A gripper hangs on two parallel aluminium rails, 650 mm long, held together by a plate in the middle. Near the ends they need a tie so that they don't roll or spread when the robot swings. That tie is your part.

From the gripper's centre line, each rail's flat upper face runs from y 42 to 102, and its mirror image. The outer slots, at y ±87, are 9 mm deep and take sliding M6 nuts. The tie sits 255 mm out from the middle, on top, where nothing else stands.

In the hardest stop the load pushes sideways with 110 N for each tie, 224 mm below the upper faces. The robot lifts this weight with every carton, and nothing should stick out beyond the rails. We need 1,000 a year, two for each gripper.

A flat strip across both upper faces holds the rails level and at their spacing. It is laser cut from 8 mm 6061 plate, light and stiff enough.

The length is 204 mm, flush with the rails' outer edges. One M6 screw per rail at y ±87 is enough, because the strip lies on the full 60 mm of each face and so stops the rail rolling.

The side push gives 110 N × 224 mm = 25 N m. At a 6.6 mm hole the 40 mm wide strip keeps 33.4 × 8² / 6 = 356 mm³, so it sees 69 MPa, well within 6061-T6.

The 8 mm thickness also suits a stock M6 × 16 screw: 8 mm goes into the slot, through the nut and 1 mm short of the floor. The corners are rounded to 5 mm for hands.

CAD program (CadQuery, mm):

```python
"""Cross plate."""

import cadquery as cq

CLEAR = {2.5: 2.9, 3: 3.4, 4: 4.5, 5: 5.5, 6: 6.6, 8: 9, 10: 11, 12: 13.5}
RAIL_H = 30
RAIL_Y = 72
SLOT_Y = RAIL_Y + RAIL_H / 2
CROSS_PLATE = (40, 204, 8)


CROSS_HOLES = [(0, -SLOT_Y), (0, SLOT_Y)]


def make_plate(length, width, t, corner, holes=(), d=0):
    plate = (
        cq.Workplane("XY")
        .box(length, width, t, centered=(True, True, False))
        .edges("|Z")
        .fillet(corner)
    )
    if holes:
        plate = plate.cut(cq.Workplane("XY").pushPoints(holes).circle(d / 2).extrude(t))
    return plate


result = make_plate(*CROSS_PLATE, 5, CROSS_HOLES, CLEAR[6])
```
